Design the piece that joins a plastic carrying grip to the two wires below it. Each carrier uses two, one at each end, so 200,000 are needed a year. Take heights from the plane of the wires' centres and lengths from the grip's middle.

- Wires: 2.5 mm spring steel, 9.2 mm either side of the centre line. They must not be drilled or welded.
- Grip end: starts 17.5 mm up. It has a slot 11.8 mm wide and 1.5 mm thick, with its outer face at 45.1 mm and its top at 30.6 mm.
- An M4 screw enters from outside, 25.5 mm up, and ends 2.8 mm past that face. Round it the slot is 3.4 mm deep and 5.6 mm wide.
- A lid handle reaches out to 26 mm.
- The piece also presses on a polished lid under the wires.
- Bending where it leaves the wires: about 1 N·m.
- Washing at 70 °C.

One stamped piece can clasp the wires and hold the screw. A foot lies on top of the wires, and two wings, 12.5 mm long, curl 240° round them. They are closed in a press after the wires are laid in, and their round undersides are what touches the lid. The foot ends at 29 mm, clear of the lid handle.

The leg turns up through 90° and fills the slot to its top at 30.6 mm, 11.5 mm wide, with rounded tip edges to lead it in. Strip of 1.21 mm alone gives little thread, so a collar is drawn 0.6 mm high and tapped M4, for 1.8 mm of thread in all.

At 1 N·m the 11.5 × 1.21 mm section sees 1,000 / 2.81 = 356 MPa. Soft 304 would bend, so the strip is quarter-hard 304, which yields at about 515 MPa. A gap of about 1.2 mm separates the wings from the leg's bend.

The model, in CadQuery:

```python
"""Grip bracket.

X runs outward from the middle of the leg's thickness, which is 44.5 mm from the grip's middle.
Z runs up from the plane of the wires' centres.
"""

import math

import cadquery as cq

WIRE_D = 2.5
BRIDGE_Y = 9.2
BRACKET_T = 1.21
LEG_W = 11.5
LEG_TOP = 30.6
FOOT_L = 15.5
WING_L = 12.5
WING_CURL = 240
LEG_TIP_R, COLLAR_H = 2, 0.6  # each leg ends in a lead-in and a tapped collar
SCREW_Z = 25.5
SCREW_D = 4

FOOT_BOTTOM = WIRE_D / 2
FOOT_TOP = FOOT_BOTTOM + BRACKET_T
BEND_X = -1.5 * BRACKET_T
BEND_Z = FOOT_TOP + BRACKET_T


def curl(radius, angle):
    """The point on the wing's curl at an angle from its top."""
    a = math.radians(angle)
    return BRIDGE_Y + radius * math.sin(a), radius * math.cos(a)


leg = (
    cq.Workplane("XZ")
    .moveTo(-FOOT_L, FOOT_BOTTOM)
    .lineTo(BEND_X, FOOT_BOTTOM)
    .tangentArcPoint((BRACKET_T / 2, BEND_Z), relative=False)
    .lineTo(BRACKET_T / 2, LEG_TOP)
    .lineTo(-BRACKET_T / 2, LEG_TOP)
    .lineTo(-BRACKET_T / 2, BEND_Z)
    .tangentArcPoint((BEND_X, FOOT_TOP), relative=False)
    .lineTo(-FOOT_L, FOOT_TOP)
    .close()
    .extrude(LEG_W / 2, both=True)
    .edges("|X")
    .edges(">Z")
    .fillet(LEG_TIP_R)
)

wings = (
    cq.Workplane("YZ", origin=(-FOOT_L, 0, 0))
    .moveTo(0, FOOT_TOP)
    .lineTo(BRIDGE_Y, FOOT_TOP)
    .threePointArc(curl(FOOT_TOP, WING_CURL / 2), curl(FOOT_TOP, WING_CURL))
    .lineTo(*curl(FOOT_BOTTOM, WING_CURL))
    .threePointArc(curl(FOOT_BOTTOM, WING_CURL / 2), (BRIDGE_Y, FOOT_BOTTOM))
    .lineTo(0, FOOT_BOTTOM)
    .close()
    .extrude(WING_L)
    .mirror("XZ", union=True)
)

screw_plane = cq.Workplane("YZ", origin=(0, 0, SCREW_Z))
collar = screw_plane.circle((SCREW_D + BRACKET_T) / 2).extrude(-(BRACKET_T / 2 + COLLAR_H))
screw_hole = screw_plane.circle(SCREW_D / 2).extrude(BRACKET_T + COLLAR_H, both=True)

result = leg.union(wings).union(collar).cut(screw_hole)
```
